A robot's wrist joints end in round metal caps that people may bump into. Each cap needs a soft edge that also hides its screws.

- The cap is 106 mm in diameter. Its outer border is a flat step; the middle rises 4.5 mm above it as a crown, 88 mm in diameter at its foot and 87.6 mm at the top.
- Six countersunk M3 screws lie flush in the step, on a 97 mm circle.
- The soft edge may stand out beyond the cap's side by 1 mm at most, and not above its crown.
- It comes off by hand when the cap is opened, and goes back on many times.
- It must stay on at 180°/s and when wiped down.
- Three per robot, one red and two white; 3,000 a year in all.

Silicone suits a part that is touched, wiped and pulled off again, and it can be coloured through. One two-part press mould serves both colours.

The ring holds by its own stretch. Its bore is 86.24 mm, 2% under the crown's foot, so it needs neither glue nor a clip, and the screws are free as soon as it is peeled off.

It is moulded 105.6 mm across and grows to about 107 mm once stretched on, so it stands out by some 0.5 mm, inside the limit. It is 4.3 mm high, which leaves the crown 0.2 mm above it. The flat underside is nearly 10 mm wide and covers the whole screw circle.

The outer top corner is rounded to 4 mm, almost the full height. A hand or arm therefore meets a soft, round edge in place of the cap's metal corner.

CAD program (OpenSCAD, mm):

```openscad
// Small cap ring. z runs outward from the underside of the cap's border, 2.5 mm below the step on which the ring lies.

$fn = 180;

STRETCH = 0.02;  // share by which a rubber ring is smaller than its seat
barrel = 106;
CAP_HEIGHT = 7;
CAP_WALL = 2.5;
CAP_RING = 9;

bore = (barrel - 2 * CAP_RING) * (1 - STRETCH);
d = barrel - 0.4;
top = CAP_HEIGHT - 0.2;
fillet = 4;  // round the outer top edge

rotate_extrude()
    polygon(concat(
        [[bore / 2, CAP_WALL], [d / 2, CAP_WALL]],
        [for (i = [0:24]) let (a = 90 * i / 24)
            [d / 2 - fillet + fillet * cos(a), top - fillet + fillet * sin(a)]],
        [[bore / 2, top]]
    ));
```
